To drop a pipette's tip, the thumb pushes this part 6 mm down; it carries the push past the counter to a stripping collar. Worst push: 40 N. Levels are from the housing's foot, reaches forward from the plunger axis, in mm.

- Housing: slot 17.5 wide, open upward from 77.5, which is the lower stop. The inner faces of its edges are 10.1 out. A panel over its lower end has its back 13.8 out.
- Return spring: Ø4.1, upright, 10.1 out, upper end at 103.5. Its fixed seat, 6.1 wide, stands from 81.2 to 83.2 and reaches 12.2 out. Fixed upper stop at 105, from 8.1 to 8.8 out; the plunger's Ø15 sleeve slides within it.
- Counter: drums Ø16 from 29.5 to 55.3, plates 7.7 out, window 11.9 out. Digits 6.6 wide, from 29 to 58, stay readable.
- Collar: inside thread M19 x 1 from 2.5 to 7.5. A fixed Ø14.9 neck stands within it; a Ø16.6 holder begins below -4.

Wiped with ethanol, steamed at 121 °C. We build 50,000 a year.

The digits sit in the middle of the push's path, so the path divides. Two straps, each 2.9 mm wide and 1.8 thick, leave 6.6 mm open between them from level 29 up. There they clear the round drums by about 0.6 mm.

They are the weak point. Below 29 they join in one web, just as thin, that nothing holds until the ring at 10, so the free length is 73.5 mm. With pinned ends the pair buckles at π² × 6,000 × 2.82 / 73.5² = 31 N, short of the 40. In PP-GF30 only ends kept from turning, by the pad in its slot and the ring in its collar, would raise that, to 124 N at most. The thumb also pushes well in front of them, so this is to be tested before the mould is cut. If they bow under 40 N, the part must be moulded in PPS-GF40, which also takes steam and ethanol: at 14,000 MPa the pair has π² × 14,000 × 2.82 / 73.5² = 72 N even with pinned ends.

Above, a curved pad 17 mm wide runs in the slot with 0.25 mm at each side. Wings reach 1.15 mm behind each slot edge and keep the thumb rest from tipping out. A lug 1.5 mm thick takes the spring from below and meets the upper stop at 105.

The ring at the foot has the M19 x 1 thread and a bore of at least 15.4 mm round the neck. PP-GF30 is moulded in one piece and takes steam and ethanol.

CAD program (FreeCAD, mm):

```python
"""Ejector slide."""

import math
import FreeCAD as App
import Part
from FreeCAD import Vector

DRAFT = 0.6
WINDOW_W = 17.4
SIGHT_W = 6.6
SIGHT = (29, 58)
PAD_Z = 83.5
PAD_Y = -13.55
PAD_R = 21
PAD_T = 1.2
THUMB_Y = -11
THUMB = [(90.5, 1.5, 2, 2, 2, 2, 0, 0), (94.5, 5.2, 4.2, 3, 2, 2, 0.05, 0), (100.5, 7.2, 7.2, 3, 2.1, 2, 0.15, 0), (105.4, 7.9, 11, 3, 2.3, 2, 0.26, 0),
         (107.2, 8.3, 16, 3, 2.6, 2, 0.27, 0), (108.8, 8.3, 16.4, 3, 2.7, 2, 0.29, 0), (110.5, 8.2, 15, 3, 2.7, 2, 0.35, 0)]
RING_D = 19
RING_Z = 2.5
RING_L = 7
RING_SLOPE = 0.07
BUSH_Z = 105
LUG_T = 1.5
STRAP, STRAP_T = [(-9.7, 8), (-9.7, 36), (-11.2, 72), (-11.2, PAD_Z)], 1.8  # front of the straps, from the side
PAD_HALF = WINDOW_W / 2 - 0.2
WING = [(6.8, -11.8), (PAD_HALF, -11), (PAD_HALF, -9.95), (9.9, -8.45), (9.9, -7.9), (8.6, -7.9), (7.1, -9.6)]  # from above
WING_Z, WING_L = 102.5, 9


def section(z, half, front, back, full_front, full_back, slope=0, droop=0):
    """A rounded outline about the axis, which may slope and curl down behind."""
    points = []
    for k in range(24):
        t = math.radians(15 * k - 90)
        c, s = math.cos(t), math.sin(t)
        reach, full = (back, full_back) if s > 0 else (front, full_front)
        r = (abs(c) ** full + abs(s) ** full) ** (-1 / full)
        y = reach * r * s
        points.append(Vector(half * r * c, y, z + slope * y - droop * max(y / reach, 0) ** 4))
    curve = Part.BSplineCurve()
    curve.interpolate(Points=points[21:] + points[:21], PeriodicFlag=True, Parameters=[float(k) for k in range(25)])
    return Part.Wire([curve.toShape()])


def eased(rows):
    """The rows with their corners cut twice, so that a loft flows through them."""
    for _ in range(2):
        rows = [rows[0], *([p + f * (q - p) for p, q in zip(a, b)] for a, b in zip(rows, rows[1:]) for f in (0.25, 0.75)), rows[-1]]
    return rows


def lofted(rows):
    """A loft that runs on a little past the last row, to be cut off there."""
    beyond = [q + 0.25 * (q - p) for p, q in zip(rows[-2], rows[-1])]
    return Part.makeLoft([section(*row) for row in [*eased(rows), beyond]], True, False, False, 8)


def prism(points, way):
    """Extrudes a polygon."""
    return Part.Face(Part.makePolygon(points + [points[0]])).extrude(way)


def above(point, normal):
    """The room above a sloping plane."""
    room = Part.makeBox(60, 60, 40, Vector(-30, -30, 0))
    room.Placement = App.Placement(point, App.Rotation(Vector(0, 0, 1), normal))
    return room


def pad_prism(half, bottom, front, back):
    """The room between two arcs that are concentric with the ejector's face."""
    centre = Vector(0, PAD_Y + PAD_R, bottom)
    body = Part.makeCylinder(PAD_R + front, 40, centre).cut(Part.makeCylinder(PAD_R - back, 40, centre))
    return body.common(Part.makeBox(2 * half, 30, 40, Vector(-half, -30, bottom)))


def thumb_hollow():
    # each ellipse by the ends of its long and short axes, and its centre
    wide = Part.Ellipse(Vector(0, -9, 101.2 + 8.2), Vector(-6.6, -9, 101.2), Vector(0, -9, 101.2))
    narrow = Part.Ellipse(Vector(4, -20.5, 104.4), Vector(0, -20.5, 104.4 + 1.4), Vector(0, -20.5, 104.4))
    return Part.makeLoft([Part.Wire([wide.toShape()]), Part.Wire([narrow.toShape()])], True)


def spring_seat():
    outlines = []
    for y, grow in ((-7.9, 0), (-7.9 - 13, 13 * math.tan(math.radians(DRAFT)))):
        x, z, h = 4.4 / 2 + grow, BUSH_Z - LUG_T / 2, LUG_T / 2 + grow
        outlines.append(Part.makePolygon([Vector(-x, y, z - h), Vector(x, y, z - h), Vector(x, y, z + h), Vector(-x, y, z + h), Vector(-x, y, z - h)]))
    return Part.makeLoft(outlines, True, True)


top = THUMB[-1]
thumb = lofted(THUMB).translated(Vector(0, THUMB_Y, 0))
thumb = thumb.common(pad_prism(PAD_HALF, PAD_Z, 15, PAD_T / 2))
seat = spring_seat()  # seat of the spring

slide = pad_prism(PAD_HALF, PAD_Z, 0, PAD_T)
for side in (1, -1):  # wings behind the slot's edges keep the thumb rest from tipping out
    wing = prism([Vector(side * x, y, WING_Z - WING_L / 2) for x, y in WING], Vector(0, 0, WING_L))
    slide = slide.fuse(wing).removeSplitter()

# two straps pass the counter
side_view = [*STRAP, (-12.4, PAD_Z), (-12.4, 90), *((y + STRAP_T, z) for y, z in reversed(STRAP))]
front_view = [(-4, 8), (4, 8), (4, 18), (6.2, 28), (6.2, 95), (SIGHT_W / 2, 95), (SIGHT_W / 2, SIGHT[0]), (-SIGHT_W / 2, SIGHT[0]),
              (-SIGHT_W / 2, 95), (-6.2, 95), (-6.2, 28), (-4, 18)]
straps = prism([Vector(-7, y, z) for y, z in side_view], Vector(14, 0, 0))
straps = straps.common(prism([Vector(x, -15, z) for x, z in front_view], Vector(0, 30, 0)))
slide = slide.fuse(straps).removeSplitter()

# the ring that takes the collar
ring = Part.makeCylinder(RING_D / 2, RING_L + 1, Vector(0, 0, RING_Z))
ring = ring.cut(Part.makeCone(7.8, 7.7, RING_L + 1, Vector(0, 0, RING_Z)))
ring = ring.cut(above(Vector(0, 0, RING_Z + RING_L), Vector(0, RING_SLOPE, 1)))
slide = slide.fuse(ring).removeSplitter()

# the thumb rest comes last: removeSplitter would spoil its freeform faces
slide = slide.fuse(thumb)
slide = slide.cut(above(Vector(0, THUMB_Y, top[0]), Vector(0, -top[6], 1)))
slide = slide.cut(thumb_hollow())
slide = slide.fuse(seat)

result = slide
Part.show(result)
```
